- The base of a spring-driven cable reel, bolted to the side of a swinging arm and tilted 45°.
- Datum: the drum's axis and the cable's plane. "Along" counts positive downhill.
- Arm: two 3/8 in bolts, at -81 and +81 mm along, 48 mm below the axis. Its face lies 40 to 45 mm from the cable's plane.
- Drum supports: feet rest 70 mm below the axis; 1/4 in bolts at -45 and +53 mm.
- Hood: 70 mm wide at its foot; 1/4 in bolts at -83.5 and +83.5 mm.
- Cable guide on the underside: 1/4 in bolts at -45 and -22 mm.
- Cable, 2.4 mm: passes down at -59 mm, wandering 3 mm to each side.
- A 5 mm rod must enter sideways at +56 mm, 33.7 mm below the axis.
- Loads: 267 N hanging from the guide; 13.4 N m drum torque.
- Outdoors; 3,000 a year; length up to 200 mm.

Everything on the reel needs one flat floor, and the arm needs an upright face, so a folded channel gives both from one blank. It is 3 mm S355, laser cut and bent on a press brake with a 3.5 mm inside radius, then painted black.

The channel is 188 mm long and 83 mm wide outside. The 77 mm inside takes the 70 mm hood. The load hangs 41.5 mm from the arm's face and twists the channel with 267 × 0.0415 = 11 N m, which the folded sides help to resist.

The sides end 38.5 mm below the axis. That leaves 9.5 mm above the centres of the 10.3 mm reel holes, and lets the rod pass 2.3 mm over the edge. Five 7 mm holes in the floor serve all the 1/4 in bolts, because guide and supports share the one at -45 mm. The cable slot is 8 × 32 mm and lies at the high end, away from running water.

The part in CadQuery (millimetres):

```python
"""Channel."""

import cadquery as cq

BOLT_PITCH = 162
BOLT_Y = -48
BOLT_HOLE = 10.3
SHEET_T, BEND_R, FLOOR_Y, BASE_HOLE = 3, 3.5, -70, 7
CHANNEL_L, CHANNEL_W, CHANNEL_TOP = 188, 83, -38.5
UNDER_Y = FLOOR_Y - SHEET_T
FOOT_X, SUPPORT_BOLTS, GUIDE_BOLTS = 83.5, (-45, 53), (-45, -22)
CHANNEL_HOLES = sorted({-FOOT_X, *SUPPORT_BOLTS, *GUIDE_BOLTS, FOOT_X})
CABLE_SLOT = (-57.5, 8, 32)  # place, width, length
FLOOR = cq.Plane(origin=(0, FLOOR_Y, 0), xDir=(1, 0, 0), normal=(0, 1, 0))  # the channel's, in the reel's frame

inside = (
    cq.Workplane("XY", origin=(0, FLOOR_Y, 0))
    .box(CHANNEL_L, CHANNEL_TOP - FLOOR_Y, CHANNEL_W - 2 * SHEET_T, centered=(True, False, True))
    .edges("|X and <Y")
    .fillet(BEND_R)
)
bolt_holes = (
    cq.Workplane("XY", origin=(0, BOLT_Y, 0))
    .rarray(BOLT_PITCH, 1, 2, 1)
    .circle(BOLT_HOLE / 2)
    .extrude(CHANNEL_W, both=True)
)
floor_holes = (
    cq.Workplane(FLOOR)
    .pushPoints([(x, 0) for x in CHANNEL_HOLES])
    .circle(BASE_HOLE / 2)
    .pushPoints([(CABLE_SLOT[0], 0)])
    .slot2D(CABLE_SLOT[2], CABLE_SLOT[1], 90)
    .extrude(-SHEET_T)
)

result = (
    cq.Workplane("XY", origin=(0, UNDER_Y, 0))
    .box(CHANNEL_L, CHANNEL_TOP - UNDER_Y, CHANNEL_W, centered=(True, False, True))
    .edges("|X and <Y")
    .fillet(BEND_R + SHEET_T)
    .cut(inside)
    .edges("|Z and >Y")
    .fillet(SHEET_T)
    .cut(bolt_holes)
    .cut(floor_holes)
)
```
